A leg lever on a weight bench is locked by pushing a pin through its bracket and through the lever's arm. This part lines the pin's way through the arm.

- Arm: steel box tube 50 x 50 x 2, swinging between two cheeks whose inner faces are 55 mm apart.
- The pin is 10 mm in diameter, in 10.2 mm holes in the cheeks. Its axis is parallel to the lever's pivot and 25 mm from it.
- Clearances let the pivot settle up to 1.1 mm from its nominal place, in any direction. The pin must still go in by hand.
- Locked, the pin presses on this part with up to 4.5 kN, which has to reach both side walls of the arm.
- Nothing may rub on the cheeks as the lever swings.
- 3,000 a year.

If the bore fitted the pin closely, a settled pivot would block it. A bore of 12.5 mm gives the 10 mm pin 1.25 mm all round, more than the 1.1 mm the pivot can wander. The price is play: with the pivot centred, the locked lever can still turn about 3 degrees.

The sleeve is 16 x 3 tube in S235, sawn to 51 mm. It passes through both side walls and stands 0.5 mm proud of each, enough for a weld that is dressed flat, and it stays 2 mm from either cheek.

The bore is drilled out after welding, which removes any distortion and leaves a 1.75 mm wall. The load passes into two walls 2 mm thick over the sleeve's 16 mm width: 4,500 / (2 × 2 × 16) = 70 MPa.

The model, in FreeCAD:

```python
"""Lock sleeve."""

import FreeCAD as App
import Part
from FreeCAD import Vector

LOCK_PIPE = (16, 3)
PLAY = 0.5
LOCK_BORE = 12.5  # the ring pin finds the lever wherever the pivot has settled in its play
CHEEK_T = 5
CHEEK_W = 65
FORK_W = CHEEK_W - 2 * CHEEK_T
LEVER_BUSH = (20, 23, 16.5, 30, 1.5)
LEVER_PIPE_L = FORK_W - 2 * (LEVER_BUSH[4] + PLAY)
LOCK_SLEEVE = (LOCK_PIPE, -LEVER_PIPE_L / 2, LEVER_PIPE_L / 2)  # takes the ring pin

(diameter, _), start, end = LOCK_SLEEVE

base = Vector(start, 0, 0)
axis = Vector(1, 0, 0)
sleeve = Part.makeCylinder(diameter / 2, end - start, base, axis)
bore = Part.makeCylinder(LOCK_BORE / 2, end - start, base, axis)
sleeve = sleeve.cut(bore)

result = sleeve
Part.show(result)
```
